This shaft carries a 3,000 rpm servo motor's rotor; 3,000 a year. x runs rearward from the mounting face.

- Coupling: 28 k6, plain, from x=-60 to -6, M10 centre thread; 57 N m, and 1,780 N across at x=-30.
- Rubber seal lip: 35 diameter, x=-3.5 to 3.5.
- Front bearing: bore 35, x=6 to 27, circlip 1.5 thick in front, groove 33×1.6.
- Brake: 47 bore, x=27 to 60, must not touch.
- Brake hub: bore 44, tight, x=61 to 80, key 8×7×18.
- Balance rings: bore 41.98, shrunk on, 4 wide, from x=82 and 186.
- Rotor core: bore 42.2, x=86 to 186, tongue 5.8 wide, 2 deep.
- Core circlip: groove 39.5×1.85 at x=190.3.
- Rear bearing: bore 25, x=197.6 to 212.6.
- Encoder magnet: pin 6×8, bonded into the end at x=221.

The pieces have to slide on from two ends, so the diameters fall both ways from one collar of 48 mm at x = 80 to 82. The hub stops against its front, the first balance ring against its rear.

The most stressed section is the grinding relief behind the coupling seat, 27.4 mm across. Bending there is 1,780 N x 25.5 mm / 2,020 mm³ = 22 MPa, and 57 N m adds 14 MPa of shear. Plain C45 bears that easily. It also hardens, which the land under the seal lip needs against wear.

The shaft is turned against a tailstock and its seats are ground, with reliefs at the shoulders. The hub's seat is 44.05 mm and the core's 42.05, which grips the rings by 0.07. Through the brake the shaft is 43 mm, 2 mm clear all round, and still 1.6 where it rises to the hub's seat. The keyway is closed; the tongue's slot, 6 wide and 2.5 deep, is open at the rear so that the core slides in.

The model, in FreeCAD:

```python
"""Shaft, built along Z: z is the brief's x, 0 at the mounting face and rising toward the rear. A name with _X is a place on Z."""

import math
import FreeCAD as App
import Part
from FreeCAD import Vector

LEAD_IN = 0.5
SEAL_D = 35
FRONT_BEARING = (35, 80, 21)  # 6307: 21000 hours at 3000 rpm with 1780 N on the shaft
FRONT_BEARING_X = 6
FRONT_SHOULDER_X = FRONT_BEARING_X + FRONT_BEARING[2]
SHAFT_CLIP_GROOVE = 33
SHAFT_CLIP_SLOT = 1.6
HUB_X = 61
HUB_L = 19
KEY_W = 8
KEY_H = 7
KEY_L = 18
KEY_SHAFT_DEPTH = 4
STACK_X = 86
CORE_LAMINATIONS, CORE_LAMINATION_T = 200, 0.5
CORE_L = CORE_LAMINATIONS * CORE_LAMINATION_T
CORE_END_X = STACK_X + CORE_L
TONGUE_W = 6
TONGUE_H = 2
BALANCE_T = 4
CORE_CLIP_GROOVE = 39.5
CORE_CLIP_SLOT = 1.85
CORE_CLIP_X = CORE_END_X + BALANCE_T + 0.3  # leaves room for the stack's tolerance
SHAFT_D, SHAFT_L = 28, 60  # 28 k6, plain; its tip stands 60 before the mounting face
SHAFT_STEP_X = -4.5
SHAFT_THREAD, SHAFT_THREAD_L, SHAFT_CENTRE_D = 10, 22, 14.9  # DIN 332 D M10 centre hole
SEAT_D, HUB_SEAT_D = 42, 44
SEAT_SHRINK, BEARING_SHRINK = 0.05, 0.01  # the hub's ground bore and the bearings are tight on their seats
WAIST_D, COLLAR_D, REAR_SHOULDER_D, NOSE_D = 43, 48, 31, 20
RELIEF_W, RELIEF_DEPTH = 1.5, 0.3  # at each ground shoulder
COLLAR_X = (HUB_X + HUB_L, STACK_X - BALANCE_T)
SEAT_END_X = 196
SHAFT_END_X = 221
REAR_BEARING = (25, 52, 15)  # 6205
WAVE_H = 2.4
REAR_SEAT_X = 215
REAR_BEARING_X = REAR_SEAT_X - WAVE_H - REAR_BEARING[2]
HOLDER_PIN = 6
HOLDER_PIN_L = 8
PITCH = {3: 0.5, 4: 0.7, 5: 0.8, 6: 1, 10: 1.5}
DRILL_POINT = 118


def slope(length, angle):
    return length * math.tan(math.radians(angle))


def turned(points):
    """A turned form, from the points (radius, z) of its half section."""
    corners = [Vector(r, 0, z) for r, z in points]
    section = Part.Face(Part.makePolygon(corners + corners[:1]))
    return section.revolve(Vector(0, 0, 0), Vector(0, 0, 1), 360)


def cored(points):
    """The same, closed along the axis."""
    return turned([(0, points[0][1]), *points, (0, points[-1][1])])


def drill_depth(size, depth):
    return depth + 2 * PITCH[size]


def drill_point(diameter):
    return slope(diameter / 2, 90 - DRILL_POINT / 2)


def drilled_hole(diameter, depth):
    return turned([(0, 0), (diameter / 2, 0), (diameter / 2, -depth), (0, -depth - drill_point(diameter))])


def tapped_hole(size, depth):
    """A chamfered hole down from z = 0: the thread, and under it the tap drill with its point."""
    r, core, floor = size / 2, (size - PITCH[size]) / 2, drill_depth(size, depth)
    mouth = [(0, 0), (r + 0.1 * size, 0), (r, -0.1 * size), (r, -depth)]
    under = [(core, -depth), (core, -floor), (0, -floor - drill_point(2 * core))]
    return turned(mouth + under)


def ring(inner, outer, length):
    return Part.makeCylinder(outer / 2, length).cut(Part.makeCylinder(inner / 2, length))


def slot(x, start, end, width):
    """A round-ended slot along Z, KEY_H high from its floor at x; start and end are the centres of its ends."""
    r = width / 2
    a, b = Vector(x, r, start), Vector(x, r, end)
    c, d = Vector(x, -r, end), Vector(x, -r, start)
    outline = Part.Wire([
        Part.LineSegment(a, b).toShape(),
        Part.Arc(b, Vector(x, 0, end + r), c).toShape(),
        Part.LineSegment(c, d).toShape(),
        Part.Arc(d, Vector(x, 0, start - r), a).toShape(),
    ])
    return Part.Face(outline).extrude(Vector(KEY_H, 0, 0))


def shaft_outline(stock=0.0):
    """From the tip to the rear end; stock is what the grinder takes off the seats."""
    out, land, front, hub, seat, rear = (d / 2 + stock for d in (SHAFT_D + BEARING_SHRINK, SEAL_D - 0.02, FRONT_BEARING[0] + BEARING_SHRINK,
                                                                 HUB_SEAT_D + SEAT_SHRINK, SEAT_D + SEAT_SHRINK, REAR_BEARING[0] + BEARING_SHRINK))
    clip, tail = FRONT_BEARING_X - SHAFT_CLIP_SLOT, REAR_BEARING_X + REAR_BEARING[2]
    return [(SHAFT_D / 2 - 1, -SHAFT_L), (out, 1 + stock - SHAFT_L), (out, SHAFT_STEP_X),
            (SEAL_D / 2 - 0.5, SHAFT_STEP_X), (land, SHAFT_STEP_X + 1 + 2 * stock), (land, clip + 0.5), (front, clip + 1), (front, FRONT_SHOULDER_X),
            (WAIST_D / 2, FRONT_SHOULDER_X), (WAIST_D / 2, HUB_X - 2), (hub, HUB_X - 0.5 + 3 * stock), (hub, COLLAR_X[0]),
            (COLLAR_D / 2, COLLAR_X[0]), (COLLAR_D / 2, COLLAR_X[1]),
            (seat, COLLAR_X[1]), (seat, SEAT_END_X - 1 - 2 * stock), (SEAT_D / 2 - 0.5, SEAT_END_X), (REAR_SHOULDER_D / 2, SEAT_END_X), (REAR_SHOULDER_D / 2, REAR_BEARING_X),
            (rear, REAR_BEARING_X), (rear, tail - 2 * stock), (REAR_BEARING[0] / 2 - 0.5, tail + 1), (NOSE_D / 2, tail + 1), (NOSE_D / 2, SHAFT_END_X - LEAD_IN), (NOSE_D / 2 - LEAD_IN, SHAFT_END_X)]


SHAFT_GROOVES = [(SHAFT_STEP_X - RELIEF_W, RELIEF_W, SHAFT_D - 2 * RELIEF_DEPTH), (FRONT_BEARING_X - SHAFT_CLIP_SLOT, SHAFT_CLIP_SLOT, SHAFT_CLIP_GROOVE),
                 (FRONT_SHOULDER_X - RELIEF_W, RELIEF_W, FRONT_BEARING[0] - 2 * RELIEF_DEPTH), (COLLAR_X[0] - RELIEF_W, RELIEF_W, HUB_SEAT_D - 2 * RELIEF_DEPTH),
                 (COLLAR_X[1], RELIEF_W, SEAT_D - 2 * RELIEF_DEPTH), (CORE_CLIP_X, CORE_CLIP_SLOT, CORE_CLIP_GROOVE), (REAR_BEARING_X, RELIEF_W, REAR_BEARING[0] - 2 * RELIEF_DEPTH)]
KEY_X = HUB_X + HUB_L / 2
TONGUE_WAY_DEPTH = TONGUE_H + 0.5
HOLDER_HOLE_DEPTH, HOLDER_DRILL, HOLDER_CENTRE_D = HOLDER_PIN_L + 2, HOLDER_PIN - 0.2, 8

shaft = cored(shaft_outline())
for x, width, floor in SHAFT_GROOVES:
    shaft = shaft.cut(ring(floor, COLLAR_D + 2, width).translated(Vector(0, 0, x)))

# for the brake hub's key
key_reach = (KEY_L - KEY_W) / 2
shaft = shaft.cut(slot(HUB_SEAT_D / 2 - KEY_SHAFT_DEPTH, KEY_X - key_reach, KEY_X + key_reach, KEY_W))
# for the laminations' tongues, open at the rear
shaft = shaft.cut(slot(SEAT_D / 2 - TONGUE_WAY_DEPTH, STACK_X, SEAT_END_X, TONGUE_W))

tip = Vector(0, 0, -SHAFT_L)
thread = tapped_hole(SHAFT_THREAD, SHAFT_THREAD_L).rotated(Vector(0, 0, 0), Vector(1, 0, 0), 180)
shaft = shaft.cut(thread.translated(tip))
shaft = shaft.cut(Part.makeCone(SHAFT_CENTRE_D / 2, 0, slope(SHAFT_CENTRE_D / 2, 60), tip))

rear_end, down = Vector(0, 0, SHAFT_END_X), Vector(0, 0, -1)
shaft = shaft.cut(Part.makeCylinder(HOLDER_PIN / 2, HOLDER_HOLE_DEPTH, rear_end, down))
shaft = shaft.cut(drilled_hole(HOLDER_DRILL, 1).translated(Vector(0, 0, SHAFT_END_X - HOLDER_HOLE_DEPTH)))
shaft = shaft.cut(Part.makeCone(HOLDER_CENTRE_D / 2, 0, slope(HOLDER_CENTRE_D / 2, 60), rear_end, down))

result = shaft.removeSplitter()
Part.show(result)
```
